Where the rod leaves a 25 mm air cylinder, the gland guides it, seals it and stops the piston at the top. Depths are measured down from the closed end of the bore.

- It slides up the bore from below and rests on the closed end, which has a 14.5 hole for the 14 mm rod.
- The piston's flat top, 24 across, must stop at a depth of 14, with up to 337 N.
- It holds a pressed-in bush, 14 x 16 x 10, loaded sideways with 390 N, and above it a rod seal, 14 x 20 x 3.5.
- A 22 x 1.5 O-ring seals it to the bore.
- Air enters through a relief in the bore, at depths of 9.6 to 15.4, and must reach the piston even at the stop.
- An M4 screw with a 2.5 mm dog comes in sideways at a depth of 4, its tip 11.7 from the axis. It must not squeeze the bush.
- 2,000 a year.

Brass C360 turns quickly and doesn't rust in damp air. Outside, grooves, seal pocket and bush seat are cut in one chucking, so the bush runs true to the bore. The stop face follows in a second.

The gland is 14 mm long and 24.96 across. Air pressure holds it against the bore's end, so the side screw only has to retain it. The dog stands in a neck of 23 x 3.5, 0.2 mm clear of the floor, and puts no load on the bush.

The O-ring groove lies at a depth of 7 to 9, just above the air relief. Below it the outside steps down to 22, then to a stop boss of 19. Air passes round both and reaches the piston's rim while the boss is in contact. A tapered mouth, 16.7 wide, leads the bush in.

CAD program (CadQuery, mm):

```python
"""Rod gland, drawn with its stop face at z = 0 and the bore's closed end at z = 14. Names in _Z are heights above the cylinder's base."""

import math
import cadquery as cq

BORE = 25  # H8 when coated
STRAIGHT_STROKE = 14
TURNING_STROKE = 13
STROKE = STRAIGHT_STROKE + TURNING_STROKE
CORNER = 0.5
EDGE = 0.3  # broken edges and small lead-ins
CEILING_Z = 74  # end of the bore
LEAD_ANGLE = 30
GLAND_LOCK_Z = 70
CORD_GROOVE_W = 2
CORD_GROOVE_DEPTH = 1.2
BORE_RING_GROOVE_D = BORE - 2 * CORD_GROOVE_DEPTH
CAP_TOP_Z = 17  # the bottom stop
PISTON_H = 14.5
RETAINER_T = 1.5
SHOULDER_Z = CAP_TOP_Z + PISTON_H + RETAINER_T
GLAND_Z = SHOULDER_Z + STROKE  # its underside is the top stop
GLAND_L = CEILING_Z - GLAND_Z
GLAND_D = BORE - 0.04  # slides into the anodised bore
GLAND_BOSS_D = 19
GLAND_BOSS_H = 1
GLAND_STEP_D = 22  # the air from the upper port passes round it
GLAND_STEP_H = 3
GLAND_GROOVE_AT = 5
GLAND_NECK_D = 23  # the lock screw's dog point stands in it, clear of its floor
GLAND_NECK_W = 3.5
GLAND_NECK_AT = GLAND_LOCK_Z - GLAND_Z - GLAND_NECK_W / 2
POCKET_D = 20  # for the rod seal
BUSH_OD = 16  # wrapped bush, ISO 3547, in an H7 seat
BUSH_L = 10
BUSH_LEAD_D = 16.7
BUSH_LEAD_L = 1


def lead(step, angle=LEAD_ANGLE):
    """Length of a lead-in cone over a radial step."""
    return step / math.tan(math.radians(angle))


def half_section(*corners):
    """Half the section of a round piece or hole, from (diameter, z) corners."""
    return cq.Workplane("XZ").polyline([(d / 2, z) for d, z in corners]).close()


gland = half_section(
    (BUSH_LEAD_D, 0), (GLAND_BOSS_D, 0), (GLAND_BOSS_D, GLAND_BOSS_H), (GLAND_STEP_D, GLAND_BOSS_H), (GLAND_STEP_D, GLAND_STEP_H),
    (GLAND_D, GLAND_STEP_H), (GLAND_D, GLAND_L - CORNER), (GLAND_D - 2 * CORNER, GLAND_L), (POCKET_D + 2 * EDGE, GLAND_L),
    (POCKET_D, GLAND_L - lead(EDGE)), (POCKET_D, BUSH_L), (BUSH_OD, BUSH_L), (BUSH_OD, BUSH_LEAD_L),
).revolve(360, (0, 0, 0), (0, 1, 0))

# Groove for the O-ring, and the neck for the lock screw on its open-air side
for d, at, width in ((BORE_RING_GROOVE_D, GLAND_GROOVE_AT, CORD_GROOVE_W), (GLAND_NECK_D, GLAND_NECK_AT, GLAND_NECK_W)):
    groove = half_section((d, at), (BORE, at), (BORE, at + width), (d, at + width)).revolve(360, (0, 0, 0), (0, 1, 0))
    gland = gland.cut(groove)

result = gland
```
